The closing cover under a very small servo. It supports the circuit board and lets the lead out.

- Coordinates: X from mid-length, Z up from the underside.
- Above: middle case, 17.4 x 7.1, seam at Z 5.1. Four of its legs reach down to Z 2.26 at X ±5.6 to 6.5, Y ±2.1 to 2.9, and press on the board.
- Board: 12.9 x 5.6 x 0.8, underside at Z 1.5.
- Motor: 4 mm across at X -5.98, back face at Z 3.6. A crash can drive it downwards, out of mesh.
- Lead: three cores of 0.85, leaving at the +X end as low as possible. A tug must not reach the solder joints.
- Two 0.8 screws with 1.4 heads enter from below at (7.6, 2.45) and (-7.6, -2.45).
- Everything passes a 17.6 x 7.3 frame opening.
- Yearly need: 100,000.

No gear centre depends on this cover, so plain PA6 is enough, moulded with 0.6 walls and 0.5° draft. Only between the motor and the screw hole at (-7.6, -2.45) does the wall thin to 0.41.

- Ledges at Z 1.5 carry the board's corners; the legs above clamp it there, so it needs no screws.
- The lead leaves through a notch 2.6 wide and 1.35 high at the foot of the end wall. Three cores side by side measure 2.55.
- A rib 0.25 high and 2.6 long lies across the cores just inside. It leaves 0.65 under the board for cores of 0.85, so they are pinched and a tug stops there.
- A second rib rises to Z 3.5 under the motor's edge. The 0.1 gap keeps it from loading the motor in normal use but limits how far a crash can move it.
- The screw holes are 0.86, a clearance for the 0.8 screws, which clamp the cover by their heads.

The model, in build123d:

```python
"""Bottom case."""

from math import radians, tan
from build123d import *

LENGTH, WIDTH = 17.4, 7.1
LOWER_SEAM = 5.1
UPPER_SEAM = 12.4
DRAFT = 0.5
BEVEL = 0.6
EDGE_ROUND = 0.15
NOTCH_W, NOTCH_H, NOTCH_X = 2.6, 1.35, 7.5
NICK_X, NICK_L, NICK_DEPTH = -2.1, 1.3, 0.3
MOTOR_PINION = (0.15, 10, 0.3)
WHEEL = (0.15, 36, -0.3)
PINION = (0.15, 12, 0.3)
LAST_PINION = (0.2, 11, 0.35)
OUTPUT_GEAR = (0.2, 27, -0.35)
CENTRE_ALLOWANCE = 0.01


def centres(a, b):
    return a[0] * (a[1] + b[1]) / 2 + CENTRE_ALLOWANCE


OUTPUT_X = 4.9
PIN_A_X = OUTPUT_X - centres(LAST_PINION, OUTPUT_GEAR)
PIN_B_X = PIN_A_X - centres(PINION, WHEEL)
MOTOR_X = PIN_B_X - centres(MOTOR_PINION, WHEEL)
MOTOR_L = 8
WALL = 0.8
BOTTOM_WALL = 0.6
ROOT_ROUND = 0.2
SCREW_X, SCREW_Y = 7.6, 2.45
SCREW_CLEAR = 0.86
CEILING = UPPER_SEAM - WALL
MOTOR_ROOM_D = 4.2
LEG_FROM = 5.6
LEG_Y = 2.1
GRIP_X, GRIP_W, GRIP_H = 6.25, 0.5, 0.25  # rib that pinches the lead against the board; rib and ledges are one moulding
BOARD_Z = 1.5
BACKSTOP_X, BACKSTOP_GAP = -6.8, 0.1  # rib under the motor
UP = (Align.CENTER, Align.CENTER, Align.MIN)
CORNERS = [(i, j) for i in (-1, 1) for j in (-1, 1)]
SCREWS = [(i * SCREW_X, i * SCREW_Y) for i in (-1, 1)]  # their heads stand on the base, at opposite corners


def drafted_box(length, width, z0, z1, x=0.0, turn=0, draft=DRAFT):
    """A block with its size at z0 that narrows towards z1."""
    with BuildPart(mode=Mode.PRIVATE) as block:
        with BuildSketch(Plane((x, 0, z0), x_dir=(1, 0, 0), z_dir=(0, 0, 1 if z1 > z0 else -1))):
            Rectangle(length, width, rotation=turn)
        extrude(amount=abs(z1 - z0), taper=draft)
    return block.part


def drafted_round(d, z0, z1, x=0.0, y=0.0, draft=DRAFT):
    """A round with its size at z0 that narrows towards z1."""
    with BuildPart(mode=Mode.PRIVATE) as cone:
        with Locations(Plane((x, y, z0), x_dir=(1, 0, 0), z_dir=(0, 0, 1 if z1 > z0 else -1))):
            Cone(d / 2, d / 2 - abs(z1 - z0) * tan(radians(draft)), abs(z1 - z0), align=UP)
    return cone.part


def corner_bevels(z0, z1):
    """The diamond that bevels the four upright edges of the case."""
    side = (LENGTH / 2 + WIDTH / 2 - BEVEL) * 2 ** 0.5
    return drafted_box(side, side, z0, z1, turn=45)


def case_room(wall, z0, z1, rounds=(), less=0.0, far_round=0.0):
    """The room inside the case walls, between the corner posts, eased at each (x, diameter) round a motor or gear."""
    with BuildPart(mode=Mode.PRIVATE) as room:
        add(drafted_box(LENGTH - 2 * (wall + less), WIDTH - 2 * (wall + less), z0, z1))
        if far_round:
            fillet(room.faces().sort_by(Axis.Z)[-1 if z1 > z0 else 0].edges(), far_round)
        for i, j in CORNERS:
            at = (i * SCREW_X, j * SCREW_Y)
            post = wall + SCREW_CLEAR / 2 if at in SCREWS else WALL
            add(drafted_round(2 * (post + less), z0, z1, *at, -DRAFT), mode=Mode.SUBTRACT)
        for x, d in rounds:
            add(drafted_round(d - 2 * less, z0, z1, x))
    return room.part


with BuildPart() as case:
    add(drafted_box(LENGTH, WIDTH, LOWER_SEAM, 0))
    add(corner_bevels(LOWER_SEAM, 0), mode=Mode.INTERSECT)
    fillet(case.faces().sort_by(Axis.Z)[0].edges(), EDGE_ROUND)
    add(case_room(BOTTOM_WALL, LOWER_SEAM, BOTTOM_WALL, [(MOTOR_X, MOTOR_ROOM_D)], far_round=ROOT_ROUND), mode=Mode.SUBTRACT)
    with BuildSketch(Plane.XY.offset(BOTTOM_WALL)):  # ledges under the board's corners
        with Locations(*[(i * (LEG_FROM + SCREW_X) / 2, j * (LEG_Y + WIDTH / 2 - BOTTOM_WALL / 2) / 2) for i, j in CORNERS]):
            Rectangle(SCREW_X - LEG_FROM, WIDTH / 2 - BOTTOM_WALL / 2 - LEG_Y)
    extrude(amount=BOARD_Z - BOTTOM_WALL)
    with Locations((GRIP_X, 0, BOTTOM_WALL)):
        Box(GRIP_W, NOTCH_W, GRIP_H, align=UP)
    root = (BOTTOM_WALL - LENGTH) / 2  # the backstop keeps the motor in mesh in a crash
    add(drafted_box(BACKSTOP_X - root, BOTTOM_WALL, BOTTOM_WALL, CEILING - MOTOR_L - BACKSTOP_GAP, (BACKSTOP_X + root) / 2))
    with Locations((NOTCH_X, 0, 0)):  # the lead's way out
        Box(LENGTH / 2 - NOTCH_X, NOTCH_W, NOTCH_H, align=(Align.MIN, Align.CENTER, Align.MIN), mode=Mode.SUBTRACT)
    with Locations((NICK_X, WIDTH / 2, 0)):  # the nick in one edge of the base
        Box(NICK_L, 2 * NICK_DEPTH, NICK_DEPTH, align=UP, mode=Mode.SUBTRACT)
    with Locations(*SCREWS):
        Cylinder(SCREW_CLEAR / 2, LOWER_SEAM, align=UP, mode=Mode.SUBTRACT)

result = case.part
```
